A console's two side rails need a tie across their tops, just behind the opening where the drawer runs.

- Datum: rack face y = 0, centre x = 0, underside z = 0.
- The rails' top flanges lie at z 42.4 and run from x ±212 out to ±222.5. Each has an M3 thread at x ±216.5, y 329.
- The drawer ends at y 322 when shut.
- A top cover of the same height takes over on the rails from y 334, and between them from about y 357.
- Nothing may rise above z 44, where the next unit in the rack begins.
- A cable arm and its leads move below, up to z 30.
- A hand reaching in may press on the middle with 20 N.
- Dry room; 2,000 a year.

A flat strip 433 mm between its screws would sag under a hand, so the tie gets a bent edge. I use 1.2 mm DC01 steel, laser-cut, bent and powder-coated. An 8 mm leg along the rear edge raises the second moment of area from about 5 to 140 mm⁴. The 20 N in the middle then cause about 100 MPa. The leg ends at z 35.6, well over the leads.

The leg has to drop between the rails' flanges, so the rear part is only 423 mm wide and leaves 0.5 mm a side. Just the front 10 mm reach out over the flanges, each end with one thin-head countersunk M3 screw, its head 5 mm wide, which keeps the top flush at z 43.6. A standard M3 head is too big for this countersink and would stand proud. Holes of 2.5 mm relieve the inner corners where the width changes.

The model, in CadQuery:

```python
"""Cross bar."""

import cadquery as cq

SIDES = (-1, 1)
T = 1.2
BEND_R = 1
SET = T + BEND_R
GAP = 0.5
SUNK_HEAD = 2
SUNK_PLAY = 0.2
U_H = 43.6
RAIL_X = 222.5
RAIL_FLANGE = 10.5
RAIL_TOP = U_H - T
CASE_FRONT, BAR_END, BAR_BACK, LIP = 324, 334, 357, 8
CASE_SCREW_X = 216.5
BAR_SCREW_Y = 329
BAR_SEATS = [(s * CASE_SCREW_X, BAR_SCREW_Y) for s in SIDES]

half = RAIL_X - RAIL_FLANGE - GAP

# the sheet with its bent lip, drawn in section
sheet = (
    cq.Workplane("YZ")
    .moveTo(CASE_FRONT, U_H)
    .lineTo(BAR_BACK - SET, U_H)
    .tangentArcPoint((BAR_BACK, U_H - SET), relative=False)
    .lineTo(BAR_BACK, U_H - LIP)
    .lineTo(BAR_BACK - T, U_H - LIP)
    .lineTo(BAR_BACK - T, U_H - SET)
    .tangentArcPoint((BAR_BACK - SET, RAIL_TOP), relative=False)
    .lineTo(CASE_FRONT, RAIL_TOP)
    .close()
    .extrude(half, both=True)
)

# the wider front strip that rests on the rails
ends = (
    cq.Workplane("XY", origin=(0, CASE_FRONT, RAIL_TOP))
    .box(2 * RAIL_X, BAR_END - CASE_FRONT, T, centered=(True, False, False))
    .edges("|Z and <Y")
    .fillet(2)
)

bar = (
    sheet.union(ends)
    .copyWorkplane(cq.Workplane("XY", origin=(0, 0, U_H)))
    .pushPoints([(s * half, BAR_END) for s in SIDES])
    .hole(2.5, 3)  # corner reliefs
    .pushPoints(BAR_SEATS)
    .cskHole(3 + SUNK_PLAY, 3 + SUNK_HEAD, 90, 3)
)

result = bar
```
